Between a swivel drive's housing and its base plate, this plate must lead eight air channels at 8 bar from M6 hose ports on its long sides, and from ports above at x = ±10.75 and ±32.25, y = ±21.5 mm, to a fixed spindle below, whose inlets lie at ±10.75, ±13 and ±14.5, ±8. From the centre of its underside, the spindle's 41 mm head rises 3 mm into it with M2.5 threads at x = ±10, two drive-air lines pass straight up at x = −52.5, y = ±4, the housing has M5 threads at x = ±29.5, and M8 screws with 12 mm centring sleeves pass at x = ±41.5. A 3 mm dowel stands 3 mm out of the spindle's head at y = 16 and sets its angle. The base plate has a 27 mm well in the middle, sealed by a 28 × 1.5 mm O-ring, and is held by M2.5 screws at (−43, 12) and (43, −12). A gauge must fit on one outer channel and on one drive-air line. A connector half of 4.5 × 9 mm must go through the middle; 125 × 70 × 15 mm is free, and 600 plates are made a year.

Straight drillings have to do all the routing. The four inner channels are simple: port and spindle inlet share x = ±10.75, so one 3 mm drilling from the side joins them. The four outer ones take two. A side drilling runs in to y = ±8 and meets a 3.3 mm drilling from the plate's end, which goes on to x = ±14.5. M4 set screws close the end drillings, which pass the 9 mm host holes with 1.85 mm of wall. Two more M4 tappings in the end at −x take the gauge, and set screws close them when it is off. That end is round, and at y = −21.5 its face lies 22° out of square: a washer can't seal there, so the gauge's adapter needs sealant on its thread.

The plate is 12.5 mm thick. With the M6 ports 6 mm up, at least 3 mm of metal stays above and below the thread. Its outline is a 114 mm circle cut to 62 mm, and the flat sides give the fittings a square seat.

An 11 mm hole in the middle passes the connector half, whose diagonal is 10.1 mm. The upper ports have O-ring recesses that face upward, so the rings stay put during assembly. Milled from 6061-T6 flat bar and anodised.

The part in build123d (millimetres):

```python
"""Distributor plate."""

import math
from collections import namedtuple
from build123d import *

PX = (1, 0, 0)
PZ = (0, 0, 1)
NZ = (0, 0, -1)
SIDES = (-1, 1)
EDGE = 0.4
Drill = namedtuple("Drill", "d depth tap tap_depth", defaults=(0, 0))  # depth: of the full diameter
Bearing = namedtuple("Bearing", "bore outside width ball balls")


def four(x, y):
    return [(i * x, j * y) for i in SIDES for j in SIDES]


def polar(r, angle):
    return r * math.cos(math.radians(angle)), r * math.sin(math.radians(angle))


SMALL_BEARING = Bearing(25, 41, 8, 4, 15)
WELL_RING_D = 28
FACE_GROOVE_W = 2
FACE_GROOVE_DEEP = 1.15
MOUNT_X = 41.5
MOUNT_CLEAR = 9
SLEEVE_D = 12
SLEEVE_H = 6
PLATE_SCREW_X = 29.5
CHANNELS = 8
CHANNEL_ANGLES = [(k + 0.5) * 360 / CHANNELS for k in range(CHANNELS)]
SPINDLE_FLANGE_H = 4.5
SPINDLE_SINK = 1.5
SPINDLE_SCREW_X = 10
SPINDLE_SCREW_BORE = (4.8, 3.7)
SPINDLE_DOWEL_AT = (0, 16)
SPINDLE_DOWEL_HOLE = Drill(3.1, 3.5)
OVAL_R = 57
OVAL_W = 62
DISTRIBUTOR_H = 12.5
PLATE_EDGE = 0.3
PORT_PITCH, PORT_Z = 21.5, 6
PORT_INNER, PORT_OUTER, DIRECT_Y = PORT_PITCH / 2, 1.5 * PORT_PITCH, PORT_PITCH
SIDE_PORT = Drill(5, 7.5, 6, 6)
SIDE_DRILLING_D = 3
DIRECT_D = 2.5
DIRECT_PORTS = four(PORT_INNER, DIRECT_Y) + four(PORT_OUTER, DIRECT_Y)
DRIVE_PORT_X, DRIVE_PORT_Y = 52.5, 4
DRIVE_PORTS = [(-DRIVE_PORT_X, side * DRIVE_PORT_Y) for side in SIDES]  # the two drive-air lines
LONG_Y, LONG_Z, LONG_D, LONG_TAP, LONG_TAP_DEPTH = 8, 5.5, 3.3, 4, 5.8  # drillings from the round ends
GAUGE_Z, GAUGE_Y = 9, -2.5  # M4 tappings for a gauge, on the channel at x = -32.25, y = -21.5 and on the drive-air line at y = -4
INNER_FEED, OUTER_FEED = (PORT_INNER, 13), (14.5, LONG_Y)  # where the channels go down to the spindle
PORT_RING_D = 5
PORT_RING_DEEP = 0.75
BASE_SCREWS = [(-43, 12), (43, -12)]
BASE_SCREW_HOLE = Drill(2.05, 8, 2.5, 7)
WIRE_WAY_D = 11
SPINDLE_ROOM_D, SPINDLE_ROOM = SMALL_BEARING.outside + 0.4, SPINDLE_FLANGE_H - SPINDLE_SINK


def aim(at, z, x=None):
    """The place whose z axis points along z."""
    return Plane(origin=at, x_dir=x, z_dir=z).location


def half_section(points):
    """A face in XZ from (r, z) corners; a third number is the radius of the arc that leads to that corner, positive if it turns left."""
    with BuildSketch(Plane.XZ) as sketch:
        with BuildLine():
            for a, b in zip(points, points[1:] + points[:1]):
                if len(b) > 2:
                    RadiusArc(a[:2], b[:2], -b[2])
                elif math.dist(a[:2], b) > 1e-6:
                    Line(a[:2], b)
        make_face()
    return sketch.sketch


def turned(outline):
    """The solid of an outline that runs from one end of the axis to the other."""
    return Solid.revolve(half_section([(0, outline[0][1]), *outline, (0, outline[-1][1])]).face(), 360, Axis.Z)


def groove(root, outer, z, width):
    return Solid.revolve(half_section([(root / 2, z), (outer / 2, z), (outer / 2, z + width), (root / 2, z + width)]).face(), 360, Axis.Z)


def face_groove(ring_d):
    """The groove of an O-ring with that bore, from the face inward."""
    return groove(ring_d, ring_d + 2 * FACE_GROOVE_W, 0, FACE_GROOVE_DEEP)


def cut(tool, places, along=PZ):
    """Takes the tool out of the piece that is being built, at each place, with its z axis along the way given."""
    with Locations(*[aim(at, along) for at in places]):
        add(tool, mode=Mode.SUBTRACT)


def drilled(hole, point=118):
    """A drilled hole with its point and its thread; it starts outside the face."""
    tip = hole.depth + hole.d / 2 / math.tan(math.radians(point / 2))
    thread = [(hole.tap / 2, -1), (hole.tap / 2, hole.tap_depth), (hole.d / 2, hole.tap_depth)] if hole.tap else [(hole.d / 2, -1)]
    return turned([*thread, (hole.d / 2, hole.depth), (0, tip)])


def seat(d, depth, edge=EDGE):
    """A flat-bottomed bore with its lead-in."""
    return turned([(d / 2 + edge, 0), (d / 2, edge), (d / 2, depth)] if edge else [(d / 2, 0), (d / 2, depth)])


def on(z, spots):
    return [(x, y, z) for x, y in spots]


MOUNTS = [(side * MOUNT_X, 0) for side in SIDES]
PLATE_SCREWS = [(side * PLATE_SCREW_X, 0) for side in SIDES]


def spindle_feed(angle):
    """Where the channel at that angle comes down from the distributor plate."""
    x, y = polar(1, angle)
    feed = OUTER_FEED if abs(x) > abs(y) else INNER_FEED
    return math.copysign(feed[0], x), math.copysign(feed[1], y)


SPINDLE_FEEDS = [spindle_feed(angle) for angle in CHANNEL_ANGLES]
SPINDLE_SCREWS = [(side * SPINDLE_SCREW_X, 0) for side in SIDES]


def oval():
    with BuildSketch() as sketch:
        Circle(OVAL_R)
        Rectangle(2 * OVAL_R + 2, OVAL_W, mode=Mode.INTERSECT)
    return sketch.sketch


def round_end(side, y, z):
    return side * math.sqrt(OVAL_R**2 - y**2), y, z


SIDE_PORTS = [((x, math.copysign(OVAL_W / 2, y), PORT_Z), (0, -math.copysign(1, y), 0)) for x, y in DIRECT_PORTS]
SIDE_DRILLINGS = [(at, along, Drill(SIDE_DRILLING_D, OVAL_W / 2 - (INNER_FEED if abs(at[0]) == PORT_INNER else OUTER_FEED)[1] + 0.5)) for at, along in SIDE_PORTS]
END_DRILLINGS = [(at := round_end(i, j * LONG_Y, LONG_Z), (-i, 0, 0), Drill(LONG_D, abs(at[0]) - OUTER_FEED[0] + 0.5, LONG_TAP, LONG_TAP_DEPTH)) for i, j in four(1, 1)]
END_DRILLINGS += [(at := round_end(-1, -DIRECT_Y, GAUGE_Z), PX, Drill(LONG_D, -at[0] - PORT_OUTER, LONG_TAP, LONG_TAP_DEPTH + 1)),
                  (round_end(-1, GAUGE_Y, GAUGE_Z), PX, Drill(LONG_D, LONG_TAP_DEPTH + 1.5, LONG_TAP, LONG_TAP_DEPTH))]
PLATE_SCREW_BORE, M5_CLEAR, M25_CLEAR = (9.5, 5.3), 5.5, 2.9


def make_distributor_plate():
    with BuildPart() as plate:
        extrude(oval(), amount=DISTRIBUTOR_H)
        chamfer(plate.edges().filter_by(Plane.XY), PLATE_EDGE)
        cut(seat(SPINDLE_ROOM_D, SPINDLE_ROOM, 0), [(0, 0, 0)])
        cut(seat(WIRE_WAY_D, DISTRIBUTOR_H), [(0, 0, DISTRIBUTOR_H)], NZ)
        cut(face_groove(WELL_RING_D), [(0, 0, DISTRIBUTOR_H)], NZ)
        cut(seat(M25_CLEAR, DISTRIBUTOR_H, 0), on(0, SPINDLE_SCREWS))
        cut(seat(*SPINDLE_SCREW_BORE, 0), on(DISTRIBUTOR_H, SPINDLE_SCREWS), NZ)
        cut(drilled(SPINDLE_DOWEL_HOLE), on(SPINDLE_ROOM, [SPINDLE_DOWEL_AT]))
        cut(seat(MOUNT_CLEAR, DISTRIBUTOR_H, 0), on(0, MOUNTS))
        cut(seat(SLEEVE_D, SLEEVE_H / 2), on(0, MOUNTS))
        cut(seat(SLEEVE_D, SLEEVE_H / 2 + 0.1), on(DISTRIBUTOR_H, MOUNTS), NZ)
        cut(seat(M5_CLEAR, DISTRIBUTOR_H, 0), on(0, PLATE_SCREWS))
        cut(seat(*PLATE_SCREW_BORE, 0), on(DISTRIBUTOR_H, PLATE_SCREWS), NZ)
        cut(drilled(BASE_SCREW_HOLE), on(DISTRIBUTOR_H, BASE_SCREWS), NZ)
        cut(seat(PORT_RING_D, PORT_RING_DEEP, 0), on(DISTRIBUTOR_H, DIRECT_PORTS + DRIVE_PORTS), NZ)
        cut(seat(DIRECT_D, DISTRIBUTOR_H, 0), on(0, DRIVE_PORTS))
        cut(drilled(Drill(DIRECT_D, DISTRIBUTOR_H - PORT_Z)), on(DISTRIBUTOR_H, DIRECT_PORTS), NZ)
        cut(drilled(Drill(DIRECT_D, LONG_Z)), on(0, SPINDLE_FEEDS))
        for at, along in SIDE_PORTS:
            cut(drilled(SIDE_PORT), [at], along)
        for at, along, hole in SIDE_DRILLINGS + END_DRILLINGS:
            cut(drilled(hole), [at], along)
    return plate.part


result = make_distributor_plate()
```
